Hold two lead-acid batteries down in a slow vehicle that drives over rough ground.

- Each battery is 330 × 172 × 220 mm high and weighs 31 kg. They stand side by side, long sides together, with a 5 mm gap.
- Datum: the middle of that gap, at the top of the cases.
- Two upright M8 rods stand on the gap's line, 185 mm either side of the datum.
- Live terminals, 20 mm across, stand 88.5 mm from the gap's line and must stay well clear.
- Load: jolts that leave a net upward pull equal to the batteries' weight, 608 N.
- The batteries must lift straight out for service.
- Acid mist and damp. 150 a year.

One bar over the gap can press on both batteries at once, so two nuts free the pair. I make it a flat strip, 406 × 50 × 6 mm, laser cut from S355 and coated with epoxy powder, 0.1 mm thick all over, which still leaves 8.8 mm holes for the rods. Zinc plating would do against damp, but acid mist eats zinc, and a bare strip is longer than a case, so it could short a battery's two terminals as it is lifted out. The edges are broken before coating, as powder runs thin over sharp ones. A coat can still be scratched through, so I ask the designer of the battery leads for an insulating cap on each of the four 20 mm terminals, to stay on while the strip is moved.

The 50 mm width puts 22.5 mm on each case and leaves more than 50 mm to the terminals. Two 9 mm holes, 370 mm apart, drop over the M8 rods.

The jolts lift each battery at its middle, 86 mm from its inner edge, and the strip reaches only 22.5 mm in from that edge. To keep the outer edges from tipping up, each rod must hold 304 × 86 / 22.5 = 1,162 N, so the nuts are drawn up by about 2 Nm beyond their own drag. The strip bends far more easily than the flat cases, so they push on it near their ends, 165 mm from the datum. Between those ends it then sees 1,162 × (185 − 165) = 23 Nm. The strip's section modulus is 50 × 6² / 6 = 300 mm³, which gives 77 MPa, well under the yield of 355 MPa. An even push over the whole 330 mm would give 119 Nm and 397 MPa, but for that the cases would have to bulge by 7 mm in the middle. A folded stiffener would add a bend for nothing.

The corners are rounded to 8 mm, for the hands that lift it out.

CAD program (CadQuery, mm):

```python
"""Battery clamp."""

import cadquery as cq

SIDES = (-1, 1)
CLEAR = {3: 3.2, 4: 4.5, 5: 5.5, 6: 6.6, 8: 9, 10: 11, 12: 13.5, 16: 17.5}  # ISO 273 holes
CLAMP_X = 185
CLAMP_T = 6


def make_battery_clamp():
    """Epoxy powder coated, 0.1 thick all over, against acid mist and shorts."""
    return (
        cq.Workplane("XY")
        .rect(2 * CLAMP_X + 36, 50)
        .extrude(CLAMP_T)
        .edges("|Z")
        .fillet(8)
        .faces(">Z")
        .workplane(origin=(0, 0, CLAMP_T))
        .pushPoints([(s * CLAMP_X, 0) for s in SIDES])
        .hole(CLEAR[8])
    )


result = make_battery_clamp()
```
